- Carries a rowing machine's display, with a phone on it, above the housing. It folds at the bottom, and the display tilts at the top.
- Datum: the lower pivot. The upper pivot is 40 mm toward the user and 128 mm up.
- Lower pivot: a tube 14 mm across and 46 mm long, turning between plates 50 mm apart. Upper pivot: a bar 14 mm across and 42 mm long, inside the display's bracket.
- The arm leaves the housing through a slot 42 mm wide.
- An 8 mm pin, 16.5 mm ahead of the lower pivot and 2.5 mm below it, must stop the folding both ways.
- Two thin leads with plugs run up inside, in and out through bought grommets for 12 mm holes in a 1.5 mm wall. The grommets' lips are 16 mm across.
- Load: display and phone, taken as 10 N.
- 20,000 a year.

Ten newtons, even 200 mm to the side of the pivot, make only 2 N·m, so strength decides nothing. Pivots, leads and stops shape this arm.

It is flat-oval S235 tube, 40 x 20 x 1.5 mm. At 40 mm wide it passes the housing's slot with 1 mm each side and supports both pivot pieces almost to their ends. They go through 14 mm cross holes and are welded in.

One bend of about 29° at a 60 mm radius takes the tube from nearly upright to leaning toward the user. A single radius needs one bending tool. Both 12 mm lead holes are in the front, 22 mm from the lower pivot and 36 mm from the upper. There they lie on straight lengths, and the 21 mm flat of the oval seats the grommets' lips.

The tube runs 13 mm past each pivot. At the bottom that tail is one of the stops: it meets the pin when the arm folds toward the user, and the front above the pivot meets it the other way. Powder coat finishes the welded arm.

The part in CadQuery (millimetres):

```python
"""Display arm."""

from math import cos, radians, sin, tan
import cadquery as cq

TUBE_WALL = 1.5
BOSS_D = 14
BOSS_L = 42
ARM_PIVOT, TILT_PIVOT, ARM_KNEE, ARM_BEND_R, ARM_END = (-34, 583), (6, 711), (-28, 660), 60, 13
ARM = (20, 40, 9.5)
GROMMET_D = 12
GROMMETS = (22, 36)
DISPLAY_AT = (25, 790)
DISPLAY_TILT = 57
BACK = (96, 144, 24, -5, -30)
BRACKET_SCREWS = [(x, y) for x in (-10, 10) for y in (-14, 14)]
DISPLAY_BRACKET = (BOSS_L, 42, 2.5, 42, 14, [(x, y, 5.5) for x, y in BRACKET_SCREWS], [(0, 29, 8.4)])


def facing(x, z, tilt, y=0):
    """A frame whose z leans tilt degrees from upright toward the user, with its x across the machine."""
    return cq.Plane((x, y, z), (0, 1, 0), (sin(radians(tilt)), 0, cos(radians(tilt))))


DISPLAY = facing(*DISPLAY_AT, DISPLAY_TILT)
BRACKET_Y = DISPLAY.toLocalCoords(cq.Vector(TILT_PIVOT[0], 0, TILT_PIVOT[1])).y
TILT_AXIS = DISPLAY.toWorldCoords((0, BRACKET_Y, BACK[4] - DISPLAY_BRACKET[6][0][1]))


def route(points, radius):
    """Two straights through the points, joined by an arc."""
    start, knee, end = points
    before, after = (knee - start).normalized(), (end - knee).normalized()
    setback = radius * tan(before.getAngle(after) / 2)
    bend_start, bend_end = knee - before * setback, knee + after * setback
    return (
        cq.Workplane("XZ")
        .moveTo(start.x, start.z)
        .lineTo(bend_start.x, bend_start.z)
        .tangentArcPoint((bend_end.x, bend_end.z), relative=False)
        .lineTo(end.x, end.z)
        .wire()
        .val()
    )


def tube_section(width, height, radius, inset=0):
    return (
        cq.Sketch()
        .rect(width - 2 * inset, height - 2 * inset)
        .vertices()
        .fillet(radius - inset)
    )


ARM_UP = cq.Vector(ARM_KNEE[0] - ARM_PIVOT[0], 0, ARM_KNEE[1] - ARM_PIVOT[1])
ARM_TOP = TILT_AXIS - cq.Vector(ARM_PIVOT[0], 0, ARM_PIVOT[1])
ARM_PATH = [ARM_UP.normalized() * -ARM_END, ARM_UP, ARM_TOP + (ARM_TOP - ARM_UP).normalized() * ARM_END]
ARM_ROOT = cq.Plane(ARM_PATH[0], ARM_UP.cross(cq.Vector(0, -1, 0)), ARM_UP)
GROMMET_PLACES = [cq.Plane(at + run.normalized() * along, (0, 1, 0), run.cross(cq.Vector(0, 1, 0)))
                  for at, run, along in ((cq.Vector(), ARM_UP, GROMMETS[0]), (ARM_TOP, ARM_TOP - ARM_UP, -GROMMETS[1]))]

path = route(ARM_PATH, ARM_BEND_R)
arm = cq.Workplane(ARM_ROOT).placeSketch(tube_section(*ARM)).sweep(path)
arm = arm.cut(cq.Workplane(ARM_ROOT).placeSketch(tube_section(*ARM, inset=TUBE_WALL)).sweep(path))

pivots = (
    cq.Workplane("XZ")
    .pushPoints([(0, 0), (ARM_TOP.x, ARM_TOP.z)])
    .circle(BOSS_D / 2)
    .extrude(ARM[1] / 2, both=True)
)
arm = arm.cut(pivots)

for place in GROMMET_PLACES:
    grommet = (
        cq.Workplane(place)
        .workplane(offset=ARM[0] / 2)
        .circle(GROMMET_D / 2)
        .extrude(2 * TUBE_WALL, both=True)
    )
    arm = arm.cut(grommet)

result = arm
```
